- Side plate of a grab's crossbeam, which carries two digging shells. Two such plates stand 78 mm apart.
- Datum: the midpoint between the shell pivots, which lie 155 mm to each side.
- At each pivot a steel collar with a 42 mm seat guides the pin.
- Below, a 10 mm floor lies between the plates, its underside 32 mm under the pivots.
- Above, a 10 mm gusset takes over at 53 mm height, where the beam is 286 mm long.
- On one of the two plates, M8 screws hold the pin locks, 40 mm inward of each pivot.
- The shells' top plates sweep past at 86 mm from the pivots, outside and above. Their cross tubes pass nearer, at 67 mm.
- Load per pivot and plate: 12.4 kN outward in a full bite, or 17 kN up or down from a sideways push.
- Outdoors; 800 a year.

This plate is mostly a tie between two pivots, so a flat S355 cutting does the job. Its ends are rounded at 32 mm about the pivots, level with the floor's underside and well inside the shells' sweep. From there the edges slope up to meet the gusset.

The holes are 42.35 mm, for an easy fit of the collars before welding. That leaves 10.8 mm of steel round each. In a full bite 12.4 kN pulls on 2 x 10.8 x 12 mm, or 48 MPa. A sideways push is harder on it: 17 kN on the same section makes 66 MPa, still under a fifth of the 355 MPa at which the steel yields.

The 12 mm thickness gives the collar a long seat and each M8 hole 12 mm of thread, of which the screw uses 8. Both plates have the screw holes, though only one side uses them, so a single cutting serves left and right. The threads are tapped after welding, when spatter can no longer spoil them.

The model, in CadQuery:

```python
"""Beam face, drawn lying flat: x runs from pivot to pivot, y is the height above them, z the thickness."""

import math
import cadquery as cq


def polar(r, angle, about=(0, 0)):
    return about[0] + r * math.cos(math.radians(angle)), about[1] + r * math.sin(math.radians(angle))


PIVOT_X = 155
WELD_PLAY = 0.35  # on the diameter of the collar's seat in its laser-cut hole
FACE_T = 12
BEAM_END_R, CREASE_Z, BEAM_TOP = 32, 53, 124
NECK_L = 122
COLLAR_SEAT_D = 42
PIVOT_FLAG_REACH = 40


def beam_outline():
    """Outline of the crossbeam from the side, up to the crease: round ends about the pivots, slopes towards the gusset's top."""
    run = NECK_L / 2 - PIVOT_X
    out = math.degrees(math.atan2(BEAM_TOP, run) - math.acos(BEAM_END_R / math.hypot(run, BEAM_TOP)))
    slope_x, slope_y = polar(BEAM_END_R, out, (PIVOT_X, 0))
    mid_x, mid_y = polar(BEAM_END_R, (out - 90) / 2, (PIVOT_X, 0))
    crease_x = slope_x + (CREASE_Z - slope_y) * (NECK_L / 2 - slope_x) / (BEAM_TOP - slope_y)
    return (
        cq.Workplane("XY")
        .moveTo(crease_x, CREASE_Z)
        .lineTo(-crease_x, CREASE_Z)
        .lineTo(-slope_x, slope_y)
        .threePointArc((-mid_x, mid_y), (-PIVOT_X, -BEAM_END_R))
        .lineTo(PIVOT_X, -BEAM_END_R)
        .threePointArc((mid_x, mid_y), (slope_x, slope_y))
        .close()
    )


FLAG_SCREW_PLACES = [(way * (PIVOT_X - PIVOT_FLAG_REACH), 0) for way in (1, -1)]

face = (
    beam_outline()
    .extrude(FACE_T)
    .faces(">Z")
    .workplane(origin=(0, 0, 0))
    .pushPoints([(PIVOT_X, 0), (-PIVOT_X, 0)])
    .hole(COLLAR_SEAT_D + WELD_PLAY)
    .faces(">Z")
    .workplane(origin=(0, 0, 0))
    .pushPoints(FLAG_SCREW_PLACES)
    .hole(8)
)

result = face
```
